A still air ring surrounds the orbiting spindle of a jig grinding head. Its seals drag it round with about 2 N m, an estimate to be tested. We need an arm on the ring that leans on a fixed post and stops it turning.

The ring has a radial M8 hole, threaded 12.5 mm deep from a flat 12 mm seat that lies 55.5 mm from the ring's axis. The upright post is 12 mm thick, with its middle 110 mm from the machine's axis. The ring's axis circles the machine's axis at up to 10 mm, 30 to 150 times a minute, so the arm slides to and fro along the post and must never slip off its end. At about 100 mm from the ring's axis the post pushes back with 2,000 / 100 = 20 N.

Abrasive dust settles on everything. The arm should come off by hand tools. Quantity: 100 a year.

Reach sets the length. The post's far side is 116 mm from the machine's axis, and the ring can move 10 mm away from it, so the arm must reach 126 mm from the ring's axis. A 78 mm rod on the 55.5 mm seat reaches 133.5 mm, 7.5 mm more than that.

The rod is round, 10 mm in diameter, so it meets the post in the same way wherever its thread comes tight. Its end is chamfered by 1 mm.

An M8 stud, 11.5 mm long, screws into the ring, and the rod's shoulder seats on the flat. The thread relief behind the shoulder is the weakest section, at 6.2 mm. At the farthest contact, 72.5 mm away, the post pushes with 2,000 / 126 = 16 N, so it sees 1,160 / 23.4 = 50 MPa, which is easy for 42CrMo4.

A round rod gives a spanner no hold, so a 4 mm cross hole near the end takes a pin for tightening. With its middle 8 mm from the end, the hole would span 123.5 to 127.5 mm from the ring's axis, so its mouth would lie up to 2.5 mm inside the post's reach of 126 mm and could catch there if it came to face the post. The hole's middle is therefore 4 mm from the end: it starts at 127.5 mm, 1.5 mm clear of the post, and leaves 2 mm of steel beyond it. It is turned, drilled and blackened.

The model, in CadQuery:

```python
"""Torque rod. Z = 0 is its shoulder, 55.5 mm from the ring's axis, and Z runs outward."""

import cadquery as cq

STUD_D = 8
STUD_L = 11.5
RELIEF_D, RELIEF_L = 6.2, 2
ROD_D, ROD_L, ROD_HOLE_D = 10, 78, 4  # the rod's end is 133.5 from the ring's axis

stud = (
    cq.Workplane("XY", origin=(0, 0, -STUD_L))
    .circle(STUD_D / 2)
    .extrude(STUD_L - RELIEF_L)
    .faces("<Z")
    .edges()
    .chamfer(0.8)
)
relief = cq.Workplane("XY").circle(RELIEF_D / 2).extrude(-RELIEF_L)
rod = cq.Workplane("XY").circle(ROD_D / 2).extrude(ROD_L).faces(">Z").edges().chamfer(1)
rod_hole = (
    cq.Workplane("YZ", origin=(0, 0, ROD_L - 4))  # beyond the post's reach
    .circle(ROD_HOLE_D / 2)
    .extrude(ROD_D, both=True)
)

result = rod.union(relief).union(stud).cut(rod_hole)
```
